The key turns this piece, and it draws back the latch of a child-safety lock. 200,000 a year, indoors; the face is visible.

Take z from the base plate and x, y from the turning axis.

- Lock body: bore 11.2 mm, mouth at z 18.2, with two arc recesses of 110° to radius 6.6, 1.5 deep, centred on +y and −y, for a 90° turn, clockwise seen from the face.
- Housing: 14.5 mm hole, top at z 20.
- Key: blade 6 × 1.8 mm, 14.5 long, with a groove 2 wide and 0.6 deep along one edge. It should enter one way round only.
- Three wafers, 4.6 × 1 mm, at z 16, 12.6 and 9.2, and a retainer of the same section at z 5. All slide along y. A tab on each reaches x 3.7, and a 1.5 mm spring at x 3.2 pushes it from y −2.3.
- Latch: 1 mm strip at z 1.1 to 2.1, to be moved 2.5 mm towards −y, after up to 0.5 mm of lost motion.

Fingers can apply 0.5 N m.

Cross slots, a keyway, lugs and a peg in one small piece call for casting, so this is a zinc die casting, nickel-plated for the visible face. It is parted under the flange. Two side cores form the wafer slots, which are drafted and meet at the level of the spring pockets' floor.

The body is 11 mm across. Its 14 mm flange rests on the lock body and ends 0.3 mm above the housing. Two 20° lugs under the flange stop the turn. At 0.5 N m each takes about 42 N on 2.5 mm² at its root, or 17 MPa.

The drive peg is 2.5 mm thick and 3 mm off the axis, which covers the latch's stroke and its lost motion. At a quarter turn it stands at dead centre, so the latch's spring can't turn the plug back.

A ward 0.6 mm high in the keyway fits the key's groove and refuses the key the wrong way round. The slots have 0.1 mm of play a side, with 2 mm or more of zinc between them, but only 1.4 mm between their spring pockets.

CAD program (FreeCAD, mm):

```python
"""Plug."""

import math

import FreeCAD as App
import Part
from FreeCAD import Vector

PLAY = 0.1
HOUSING_H = 20
HOUSING_WALL = 1.8
BORE_DRAFT = 0.5
FACE_D, FACE_Z, BREAK = 14, 20.3, 0.3
PLUG_D, PLUG_END = 11, 2.7
PEG_D, PEG_OFFSET, PEG_END = 2.5, 3, 0.7
KEY_TURN, LUG_ARC, LUG_H = 90, 20, 1.3
WAFER_W, WAFER_T, WAFER_D, WAFER_THROW = 4.6, 1, 10.8, 1.2
WAFER_Z, WAFER_PITCH, RETAINER_Z = 16, 3.4, 5
CUTS = (0, 1.2, 0.6)  # the key's code, from shoulder to tip, in steps of 0.6
POCKET_D, POCKET_X, POCKET_FLOOR = 1.9, 3.2, -2.3
KEY_T = 1.8
BLADE_W = 6
WARD_W = 2
WARD_DEPTH = 0.6
SEAT_Z = HOUSING_H - HOUSING_WALL  # top of the lock body
SLOT_Z = [WAFER_Z - k * WAFER_PITCH for k in range(len(CUTS))]
SWEEP_D = WAFER_D + 2 * WAFER_THROW  # the circle that a thrown wafer reaches
DRAFT_SLOPE = math.tan(math.radians(BORE_DRAFT))


def polygon(points):
    return Part.makePolygon(points + points[:1])


def sector(radius, middle, arc):
    centre = Vector(0, 0, SEAT_Z)
    start, mid, end = [
        Vector(
            radius * math.cos(math.radians(a)),
            radius * math.sin(math.radians(a)),
            SEAT_Z,
        )
        for a in (middle - arc / 2, middle, middle + arc / 2)
    ]
    return Part.Face(Part.Wire([
        Part.LineSegment(centre, start).toShape(),
        Part.Arc(start, mid, end).toShape(),
        Part.LineSegment(end, centre).toShape(),
    ]))


def wafer_slot(z, side):
    """A slot on one side of the pockets' floor, drafted for a side core."""
    left = -WAFER_W / 2 - PLAY
    right = POCKET_X if side > 0 else WAFER_W / 2 + PLAY
    height = WAFER_T + 2 * PLAY
    growth = PLUG_D * DRAFT_SLOPE
    sections = []
    for y, g in ((POCKET_FLOOR, 0), (POCKET_FLOOR + side * PLUG_D, growth)):
        sections.append(polygon([
            Vector(left - g, y, z - height / 2 - g),
            Vector(right + g, y, z - height / 2 - g),
            Vector(right + g, y, z + height / 2 + g),
            Vector(left - g, y, z + height / 2 + g),
        ]))
    slot = Part.makeLoft(sections, True, True)
    if side > 0:
        pocket = Part.makeCone(
            POCKET_D / 2,
            POCKET_D / 2 + growth,
            PLUG_D,
            Vector(POCKET_X, POCKET_FLOOR, z),
            Vector(0, 1, 0),
        )
        slot = slot.fuse(pocket).removeSplitter()
    return slot


def keyway_outline(growth, z):
    """The keyway's corners, with every side moved outward by the growth."""
    side = (KEY_T + PLAY) / 2
    left, right = -side - growth, side + growth
    front, back = -BLADE_W / 2 - PLAY - growth, BLADE_W / 2 + growth
    ward_x = WARD_DEPTH - side - growth
    ward_y = BLADE_W / 2 - WARD_W + PLAY + growth
    return [
        Vector(left, front, z),
        Vector(right, front, z),
        Vector(right, back, z),
        Vector(ward_x, back, z),
        Vector(ward_x, ward_y, z),
        Vector(left, ward_y, z),
    ]


def keyway():
    """The wafers press the key onto the back wall, so the play lies on the side of the cuts."""
    height = FACE_Z - PLUG_END
    return Part.makeLoft(
        [
            polygon(keyway_outline(0, PLUG_END)),
            polygon(keyway_outline(height * DRAFT_SLOPE, FACE_Z)),
        ],
        True,
        True,
    )


end_r = PLUG_D / 2 - (SEAT_Z - PLUG_END) * DRAFT_SLOPE
profile = polygon([
    Vector(0, 0, PLUG_END),
    Vector(end_r - BREAK, 0, PLUG_END),
    Vector(end_r + BREAK * DRAFT_SLOPE, 0, PLUG_END + BREAK),
    Vector(PLUG_D / 2, 0, SEAT_Z),
    Vector(FACE_D / 2, 0, SEAT_Z),
    Vector(FACE_D / 2, 0, FACE_Z - BREAK),
    Vector(FACE_D / 2 - BREAK, 0, FACE_Z),
    Vector(0, 0, FACE_Z),
])
plug = Part.Face(profile).revolve(Vector(0, 0, 0), Vector(0, 0, 1), 360)

# stop lugs
for side in (90, -90):
    lug = sector(SWEEP_D / 2 - PLAY, side + KEY_TURN / 2, LUG_ARC)
    plug = plug.fuse(lug.extrude(Vector(0, 0, -LUG_H)))

# drive peg
peg = Part.makeCylinder(PEG_D / 2, PLUG_END - PEG_END, Vector(PEG_OFFSET, 0, PEG_END))
peg = peg.makeChamfer(
    BREAK, [e for e in peg.Edges if e.CenterOfMass.z < PEG_END + 0.01]
)
plug = plug.fuse(peg)

plug = plug.cut(keyway())
for z in (*SLOT_Z, RETAINER_Z):
    plug = plug.cut(wafer_slot(z, 1)).cut(wafer_slot(z, -1))

result = plug
Part.show(result)
```
